- Suspension arm of an indoor robot: it joins a front caster and a hub-motor wheel, and swings 8 degrees each way on the body. 6,000 a year.
- Datum: the floor under the wheel's axle; x across the arm from its middle, y rearward, z up (mm).
- Body post, 30 wide and 25 deep, at y = −84, with a 1 mm bush flange on each side; 12 mm pivot pin along x at z = 104.
- Axle along x at y = 0, z = 82.5: 16 mm round with two flats 14 apart, level. It must not turn under 14 N m.
- Caster with an M10 stem 35 long at y = −172, seat at z = 100, trail 20 in any direction; 140 N, three times that in a jolt.
- Upright 14 mm stop rod at y = 48; the arm lands on a sprung seat round it, whose top is at z = 95.
- Room: 54 mm across; a damper presses down at y = −20, z = 116.

Pivot, axle and caster seat have to agree with one another, so this is one piece of 6061 bar, 50 x 40 mm, milled from below in one set-up. The pivot's eyes are then reamed in line, and one cheek is drilled and tapped M4 from above, for the set screw that holds the pin.

The axle lies in a groove 16.05 mm wide and 13.5 deep. Its flats are 14 apart, so it stands 0.5 mm proud and a plate on four M6 screws can squeeze it. The flats take the motor's torque.

The nose is thinned to 16 mm: with a washer and lock nut on top, the 35 mm stem still reaches through. The tail is thinned to the same height and slotted 17 mm wide, so it forks round the rod and meets the seat after about 2 degrees.

A 32.3 mm window takes the post and its flanges and leaves two cheeks of 8.85 mm. With the caster swung forward, a jolt gives 420 N x 108 mm = 45 N m there, about 20 MPa beside the pin's hole. Stiffness and thread depth set the size, not strength.

The part in CadQuery (millimetres):

```python
"""Rocker. Milled from below in one set-up. The groove is shallower than the axle's flats, so that the plate squeezes the axle."""

import math
import cadquery as cq

CLEAR = {3: 3.4, 4: 4.5, 5: 5.5, 6: 6.6, 8: 9, 10: 11}  # clearance holes, ISO 273
WHEEL_R = 82.5
AXLE_D, AXLE_FLATS = 16, 14
CASTER_H = 100
ROCKER_W = 50
ROCKER_Y = (-192, 66)
ROCKER_Z = (76, 116)
ROCKER_STEPS, ROCKER_ROOT_R = (-122, 24), 3  # nose and tail are thinned from below
FRONT_CASTER_Y = -172
PIVOT_Y, PIVOT_Z, PIVOT_D, PIVOT_SCREW_X = -84, 104, 12, 20.5
BUSH_FLANGE = 1
PIVOT_POST = (30, 25)
ROCKER_WINDOW, WINDOW_R = (PIVOT_POST[0] + 2 * BUSH_FLANGE + 0.3, 52), 8.5
AXLE_SEAT_W, AXLE_SEAT_Z = AXLE_D + 0.05, WHEEL_R + AXLE_FLATS / 2
CLAMP_SCREWS = [(x, y) for x in (-9, 9) for y in (-15, 15)]
ROD_SLOT = (17, 46)


def blind(d, depth, core, drilled):
    """A blind thread or reamed hole, and the drill's hole and point beyond it."""
    tip = drilled + core / 2 / math.tan(math.radians(59))
    return (
        cq.Workplane("XZ")
        .polyline([(0, 0), (d / 2, 0), (d / 2, depth), (core / 2, depth), (core / 2, drilled), (0, tip)])
        .close()
        .revolve(360, (0, 0, 0), (0, 1, 0))
    )


TAP_DRILL = {3: 2.5, 4: 3.3, 5: 4.2, 6: 5, 8: 6.8}
AXLE_THREAD = (17, 20)

(bottom, top), (slot, slot_end) = ROCKER_Z, ROD_SLOT
(back, front), (nose, tail) = ROCKER_Y, ROCKER_STEPS
seat = AXLE_SEAT_W / 2

# side profile with the thinned ends and the axle groove
rocker = (
    cq.Workplane("YZ")
    .polyline([
        (back, top), (back, CASTER_H), (nose, CASTER_H), (nose, bottom),
        (-seat, bottom), (-seat, AXLE_SEAT_Z), (seat, AXLE_SEAT_Z), (seat, bottom),
        (tail, bottom), (tail, CASTER_H), (front, CASTER_H), (front, top),
    ])
    .close()
    .extrude(ROCKER_W / 2, both=True)
    .edges("|X")
    .edges(cq.selectors.BoxSelector((-1, nose - 1, CASTER_H - 1), (1, tail + 1, CASTER_H + 1)))
    .fillet(ROCKER_ROOT_R)
)

# window for the pivot post
window = (
    cq.Workplane("XY", origin=(0, PIVOT_Y, (bottom + top) / 2))
    .box(*ROCKER_WINDOW, top - bottom)
    .edges("|Z")
    .fillet(WINDOW_R)
)
rocker = rocker.cut(window)

# rod slot, caster hole and pivot screw hole from above, then the pivot bore
rocker = (
    rocker.copyWorkplane(cq.Workplane("XY", origin=(0, 0, top)))
    .pushPoints([(0, slot_end + 20)])
    .slot2D(slot + 40, slot, 90)
    .cutBlind(CASTER_H - top)
    .pushPoints([(0, FRONT_CASTER_Y)])
    .hole(CLEAR[10], top - CASTER_H)
    .pushPoints([(PIVOT_SCREW_X, PIVOT_Y)])
    .hole(4, top - PIVOT_Z)
    .copyWorkplane(cq.Workplane("YZ", origin=(ROCKER_W / 2, 0, 0)))
    .pushPoints([(PIVOT_Y, PIVOT_Z)])
    .hole(PIVOT_D, ROCKER_W)
)

# clamp screw threads
thread = blind(6, AXLE_THREAD[0], TAP_DRILL[6], AXLE_THREAD[1])
for x, y in CLAMP_SCREWS:
    rocker = rocker.cut(thread.translate((x, y, bottom)))

result = rocker
```
